Once a shot, the nozzle of a toy bead gun must move back 9.4 mm, wait while a bead falls, and return. This part does that from a 2 mm steel pin, turning up to four times a second. It pushes the flat face of an acetal finger, which rests 2.25 mm behind the pin's axis and is sprung forward with up to 3.4 N. A neighbouring gear drives the part by a dog that reaches from 2.9 to 5 mm radius, is 2 mm wide and 2.2 mm long, and points in the direction of greatest lift. Another 2 mm pin stands 13 mm from the axis, the floor of the launcher's case lies 11.87 mm below it, and along the pin there is 4 mm of room. The need is 100,000 a year, greased for life.

The case's floor and the other pin fix the design: the floor is 11.87 mm from the axis and the pin's surface 12 mm, so the lobe may not reach that far. A lift of 9.4 mm on top of the finger's rest position puts the tip at 11.65 mm, which leaves 0.22 mm at the floor and 0.35 mm at the pin; the bore's play can take 0.075 mm of either. The base can then be only 2 mm in radius, with 0.25 mm of free play before the finger.

A 50° arc at the tip holds the nozzle back for 35 ms at full speed. Rounded corners of 2.85 mm and straight flanks lead to it, equal on both sides.

The drive needs at most 3.4 N × 8.8 mm = 30 mN m. On the dog that is about 8 N, or some 3 MPa on the 1.1 mm of flat between its rounded corners, so moulded nylon is ample, and it wears well against acetal.

The lobe is 2.2 mm thick, and a small hub lengthens the bore to 3.8 mm to steady it. The dog's slot has 0.08 mm of play a side and sets the timing.

The model, in FreeCAD:

```python
"""Feed cam. Its dwell keeps the nozzle back while a bead falls. It runs on the driving gear's pin, so that its base is small and its lobe passes the next gear's pin."""

import math
import FreeCAD as App
import Part
from FreeCAD import Vector

DRAFT = 1.0
PIN_BORE = 2.15
CAM_BASE, CAM_NOSE, CAM_LIFT, CAM_FREE, CAM_DWELL, CAM_T, CAM_HUB = 2, 2.85, 9.4, 0.25, 50, 2.2, 3.8
CAM_DOG = (2.9, 5, 2)


def slope(angle):
    return math.tan(math.radians(angle))


def polar(radius, angle, centre=Vector(0, 0, 0)):
    return centre + Vector(radius * math.cos(math.radians(angle)), radius * math.sin(math.radians(angle)), 0)


def mirrored(point):
    return Vector(point.x, -point.y, point.z)


CAM_THROW = CAM_BASE + CAM_FREE + CAM_LIFT - CAM_NOSE  # to the centres of the lobe's corners


def cam_dog(play):
    """The driving gear's dog, which points to the cam's lobe."""
    inner, outer, width = CAM_DOG
    dog = Part.makeBox(outer - inner + 6 * play, width + 2 * play, CAM_T, Vector(inner - 3 * play, -width / 2 - play, 0))
    return dog.makeFillet(0.5, [e for e in dog.Edges if e.BoundBox.ZLength > CAM_T / 2])


flank = CAM_DWELL / 2 + math.degrees(math.acos((CAM_BASE - CAM_NOSE) / CAM_THROW))  # where the flank faces
corner, heel = polar(CAM_THROW, CAM_DWELL / 2), polar(CAM_BASE, flank)
tip = polar(CAM_THROW + CAM_NOSE, CAM_DWELL / 2)
nose = polar(CAM_NOSE, (CAM_DWELL / 2 + flank) / 2, corner)
shoulder = polar(CAM_NOSE, flank, corner)

outline = Part.Wire([
    Part.Arc(mirrored(tip), Vector(CAM_THROW + CAM_NOSE, 0, 0), tip).toShape(),
    Part.Arc(tip, nose, shoulder).toShape(),
    Part.LineSegment(shoulder, heel).toShape(),
    Part.Arc(heel, Vector(-CAM_BASE, 0, 0), mirrored(heel)).toShape(),
    Part.LineSegment(mirrored(heel), mirrored(shoulder)).toShape(),
    Part.Arc(mirrored(shoulder), mirrored(nose), mirrored(tip)).toShape(),
])
part = Part.Face(outline).extrude(Vector(0, 0, CAM_T))

hub_height = CAM_HUB - CAM_T
hub = Part.makeCone(CAM_BASE, CAM_BASE - hub_height * slope(DRAFT), hub_height, Vector(0, 0, CAM_T))
part = part.fuse(hub).removeSplitter()
part = part.cut(Part.makeCylinder(PIN_BORE / 2, CAM_HUB)).cut(cam_dog(0.08))

result = part.removeSplitter()
Part.show(result)
```
